A parcel of up to 1.2 kg rides in a drone's cargo box on this false floor, with 6 mm of foam between them. From the floor's centre, three ribs of the box support it at 0 and ±115 mm along the box, and a web at each end supports it from 143 to 145.5 mm. Two 20 mm wide straps pass under it and round its sides, centred at ±58 mm, to hold the parcel down.

It goes in through the box's rear opening, which is 242 mm wide; the box is 318 mm long inside. A hard landing at 3 g presses the parcel down with 35 N. Damp parcels and wet air are normal. Twenty a year.

A flat panel on five supports needs little strength, so I cut it by laser from 1.5 mm birch plywood and varnish it against the damp. At 290 x 236 mm it reaches onto both end webs and still passes the opening. It is bonded to ribs and webs.

Twenty 30 mm holes take out about a fifth of the area. They stand in four rows across the floor, at ±28 and ±88 mm, so they miss the ribs and leave a solid band 30 mm wide over each strap.

The weakest line runs through a row of five holes, where 86 mm of the width remains. If the whole 35 N stood midway between two ribs, the moment there would be 17.5 N x 28 mm = 490 N mm, over 32 mm³, so 15 MPa. Birch plywood bears well over twice that along its face grain, so the face grain must run along the 290 mm, from web to web. Turned the other way, only the middle one of its three plies would work, with a ninth of the 32 mm³: about 135 MPa, which is more than birch bears.

The model, in FreeCAD:

```python
"""Cargo floor. Lies on the box's ribs and end webs, and carries the liner and the parcel."""

import FreeCAD as App
import Part
from FreeCAD import Vector

BOX_W = 264
FRAME_W = 11
CARGO_FLOOR_T = 1.5
CARGO_STRAPS_X = (-58, 58)
CARGO_FLOOR_L = 290
LINER_W = BOX_W - 2 * FRAME_W - 6


def steps(first, last, count):
    return [first + (last - first) * k / (count - 1) for k in range(count)]


def flat_piece(length, width, thick, corner, holes=(), d=0):
    plate = Part.makeBox(length, width, thick, Vector(-length / 2, -width / 2, 0))
    upright = [e for e in plate.Edges if e.BoundBox.ZLength > thick / 2]
    plate = plate.makeFillet(corner, upright)
    if holes:
        plate = plate.cut([Part.makeCylinder(d / 2, thick + 2, Vector(x, y, -1)) for x, y in holes])
    return plate


holes = [(x + dx, y) for x in CARGO_STRAPS_X for dx in (-30, 30) for y in steps(-90, 90, 5)]

result = flat_piece(CARGO_FLOOR_L, LINER_W, CARGO_FLOOR_T, 3, holes, 30)
Part.show(result)
```
